- A floor robot has a small fixed knob on its deck, with an infrared receiver inside that looks out through the knob's sides. This part finishes the knob's top.
- Seat: a round recess in the knob, 12.9 mm across and 1 mm deep, with a flat floor. The knob is polished polycarbonate.
- Look: copper-tinted metal, to match a ring on the turret beside it.
- Touched by hands and cleaning cloths, and knocked by furniture edges; no edge may catch.
- No working load, no motion.
- Needed: 100,000 a year.

A plain disc does the job; what matters is its colour and its edge. ABS moulds cheaply and takes plating well; nickel-plated and lacquered in a copper tint, it matches the turret's ring. A punched metal disc would need its edge rounded afterwards.

The disc is 12.8 mm across, which leaves 0.05 mm all round. The coats, 10 µm of nickel and 15 µm of lacquer, take half of that.

It is 1.3 mm thick in a recess 1 mm deep. The 0.3 mm that stands proud is exactly the radius on its upper edge, so no upright edge is left to catch a cloth. The underside is flat for adhesive, and the gate goes there, out of sight. On a wholly flat underside, though, the gate's stub of 0.2 mm would stand on the recess's floor and lift the upright edge into view by as much. So the gate lies in a dimple, 3 mm across and 0.4 mm deep, which leaves 0.9 mm of plastic above it.

The model, in build123d:

```python
"""Knob cap."""

from build123d import *

KNOB_CAP_R = 6.4
DIMPLE_R, DIMPLE_DEPTH = 1.5, 0.4  # it sinks the gate's stub below the glued face


def outline(*corners):
    """A polygon of corners (x, y), or (x, y, radius) where one is rounded."""
    points = [corner[:2] for corner in corners]
    area = sum(a[0] * b[1] - b[0] * a[1] for a, b in zip(points, points[1:] + points[:1]))
    with BuildSketch() as sketch:
        Polygon(*(points if area > 0 else points[::-1]), align=None)
        for x, y, *radius in corners:
            if radius and radius[0]:
                fillet(sketch.vertices().sort_by_distance((x, y, 0))[0], radius[0])
    return sketch.sketch


def revolved(*profile, on=Plane.XY):
    """The solid of a profile of (radius, height) corners."""
    return on * Solid.revolve(Plane.XZ * outline(*profile).face(), 360, Axis.Z)


def turn(*profile, within=None, mode=Mode.ADD):
    solid = revolved(*profile)
    add(solid & within if within else solid, mode=mode)


with BuildPart() as part:
    turn((0, DIMPLE_DEPTH), (DIMPLE_R, DIMPLE_DEPTH), (DIMPLE_R, 0), (KNOB_CAP_R, 0), (KNOB_CAP_R, 1.3, 0.3), (0, 1.3))

result = part.part
```
